A hollow strain wave reducer in a robot's wrist is open at its back. This part closes it. Datum: the wrist's flat seat, z into the reducer.
- The seat has a 40 mm bore. The reducer stands on the same face, and its back has a 44 mm bore, 4.2 mm deep.
- Grease must stay in. An O-ring of 42 mm bore and 1 mm cord is stocked.
- The input shaft turns at about 3000 rpm in a 17 × 26 × 5 bearing, which lies from z = −1 to 4. The inner ring is tight on the shaft. A wave washer at the far end pushes the bearing this way with 30 N.
- A fixed cable tube, 9.96 mm outside and 8 mm inside, starts at z = −3.5 and runs up through the shaft.
- The wires leave through the back in a plastic bush of 9 mm and turn off at once, so stay above z = −6.
- 50 a year.

Bearing, tube and reducer must share one axis, so this is a turned part. Pilot, bearing seat and tube seat are cut in one chucking. 6061-T6 is easy to turn and carries the 30 N without trouble.

A disc of 43.96 mm, 4 mm thick, fills the reducer's bore with 0.2 mm to spare in depth. Its rim lies on the wrist's seat outside the 40 mm bore, and the washer's push keeps it there, so it needs no screws. The O-ring groove is 42.4 mm at its root. That leaves 0.8 mm for a 1 mm cord, a squeeze of a fifth.

The bearing's seat is 26 mm without interference. The outer ring stands still, and the cover slides over it at assembly. Under it the floor is relieved at 24 mm, clear of the inner ring.

A boss of 31 mm goes back to z = −5. It holds a 10.1 mm seat, 2 mm deep, where the tube is bonded against a lip. The lip's 9 mm hole takes the bush.

CAD program (FreeCAD, mm):

```python
"""Pitch back cover. Shuts the back of the reducer, and lies on the wrist's seat. It carries the input shaft's rear bearing; the cable tube is bonded in it against a lip."""

import math
import FreeCAD as App
import Part
from FreeCAD import Vector

LEAD_IN = 0.5
FIT = 0.04
PLATE_TOP = 8
BOSS_D = 44
BOSS_TOP = 12
BEARING_D = 26
SEAT_BOSS_D = 31
SEAT_LIP_D = 24
RING_CORD = 1
RING_AT = 9.9
TUBE_SEAT_D = 10.1
PITCH_BEARINGS_AT, PITCH_BACK, PITCH_TUBE_AT, PITCH_TUBE_SEAT = (-1, 12), -5, -3.5, 2
BUSH_D = 9


def chamfered(points):
    """A closed outline of (r, z) corners; a third number is the chamfer at that corner."""
    out = []
    for before, here, after in zip(points[-1:] + points[:-1], points, points[1:] + points[:1]):
        if len(here) == 2:
            out.append(here)
            continue
        for other in (before, after):
            share = here[2] / math.dist(here[:2], other[:2])
            out.append((here[0] + (other[0] - here[0]) * share, here[1] + (other[1] - here[1]) * share))
    return out


def half_section(points):
    corners = [Vector(r, 0, z) for r, z in chamfered(points)]
    return Part.Face(Part.makePolygon(corners + corners[:1]))


RING_GROOVE_D, RING_GROOVE_W = BOSS_D - 1.6 * RING_CORD, 1.4 * RING_CORD  # squeezes the O-ring by a fifth


def o_ring_groove(z):
    return make_ring(RING_GROOVE_D, BOSS_D + 1, z - RING_GROOVE_W / 2, z + RING_GROOVE_W / 2)


PITCH_RING_AT, PITCH_FLOOR = RING_AT - PLATE_TOP, PITCH_TUBE_AT + PITCH_TUBE_SEAT
PITCH_COVER_PROFILE = [(BUSH_D / 2, PITCH_BACK, 0.2), (SEAT_BOSS_D / 2, PITCH_BACK, LEAD_IN), (SEAT_BOSS_D / 2, 0), ((BOSS_D - FIT) / 2, 0), ((BOSS_D - FIT) / 2, BOSS_TOP - PLATE_TOP, 0.3),
                       (BEARING_D / 2, BOSS_TOP - PLATE_TOP, LEAD_IN), (BEARING_D / 2, PITCH_BEARINGS_AT[0]), (SEAT_LIP_D / 2, PITCH_BEARINGS_AT[0]), (SEAT_LIP_D / 2, PITCH_FLOOR),
                       (TUBE_SEAT_D / 2, PITCH_FLOOR, 0.3), (TUBE_SEAT_D / 2, PITCH_TUBE_AT), (BUSH_D / 2, PITCH_TUBE_AT)]


def make_ring(bore, outside, z0, z1):
    ring = Part.makeCylinder(outside / 2, z1 - z0, Vector(0, 0, z0))
    return ring.cut(Part.makeCylinder(bore / 2, z1 - z0, Vector(0, 0, z0)))


cover = half_section(PITCH_COVER_PROFILE).revolve(Vector(0, 0, 0), Vector(0, 0, 1), 360)
cover = cover.cut(o_ring_groove(PITCH_RING_AT))

result = cover.removeSplitter()
Part.show(result)
```
